The control panel of our press is an aluminium plate, 510 x 265 x 2 mm, at the sloping front of the machine's head. It is wired on the bench, then screwed on as a unit. Design what it is screwed to.

Measure x from the centreline and s up the slope from the panel's lower edge. Your part lies directly behind the panel. It joins the side sheets, 507.6 mm apart, an apron below at s -1.7, and the roof above at s 275.7.

The ten M4 panel screws go in from the front, at x ±82 and ±246 on s 7 and s 258, and at x ±246 on s 133.

Instruments and their fittings stand up to 80 mm behind the panel, between x ±225 and from s 25 to 242. All must pass through as the panel goes on. Before that, fitters lay cables and hoses through the same gap.

The operator's finger pushes are the only load. 300 a year.

The panel comes with everything already mounted on its back, so its support can only be a rim round one large window. The window is 476 x 232 mm, from s 16 to 248. It clears the instruments by 13 mm at the sides and by at least 6 mm above and below, and two hands fit through it for the hoses.

What remains is 15.8 mm wide at the sides, 17.7 mm at the bottom and 27.7 mm at the top. These strips have no folds, so the sheet is 2 mm thick; that makes them 4.6 times as stiff as 1.2 mm sheet would be. The part is laser-cut DC01, flat, and welded to apron, roof and sides.

Ten 5.4 mm holes take press-in M4 nuts, as nobody can hold loose nuts behind a closed panel. At the sides they sit in the middle of the strip, with about 4 mm of sheet beside each nut. The frame is powder coated with the body, its nuts plugged.

The model, in CadQuery:

```python
"""Panel frame."""

import cadquery as cq

WIDTH = 510
SKIN = 1.2
X_IN = WIDTH / 2 - SKIN  # inner face of a side
PANEL_FRAME_T = 2
SLOPE_L = 276
FRAME_Y, FRAME_WINDOW, FRAME_WINDOW_Y = (-1.7, SLOPE_L - 0.3), (476, 232), 132  # the panel's frame, from the apron to the roof
PANEL_SCREWS = [(x, y) for y in (7, 258) for x in (-246, -82, 82, 246)] + [(-246, 133), (246, 133)]
CLINCH = {4: (5.4, 7.9, 2), 5: (6.4, 8.7, 2), 6: (8.7, 11, 4)}  # hole, body, height

window = (
    cq.Workplane("XY", origin=(0, FRAME_WINDOW_Y, -PANEL_FRAME_T))
    .rect(*FRAME_WINDOW)
    .extrude(PANEL_FRAME_T)
    .edges("|Z")
    .fillet(5)
)

frame = (
    cq.Workplane("XY", origin=(0, FRAME_Y[0], -PANEL_FRAME_T))
    .box(2 * X_IN, FRAME_Y[1] - FRAME_Y[0], PANEL_FRAME_T, centered=(True, False, False))
    .cut(window)
    .copyWorkplane(cq.Workplane("XY"))
    .pushPoints(PANEL_SCREWS)
    .hole(CLINCH[4][0])
)

result = frame
```
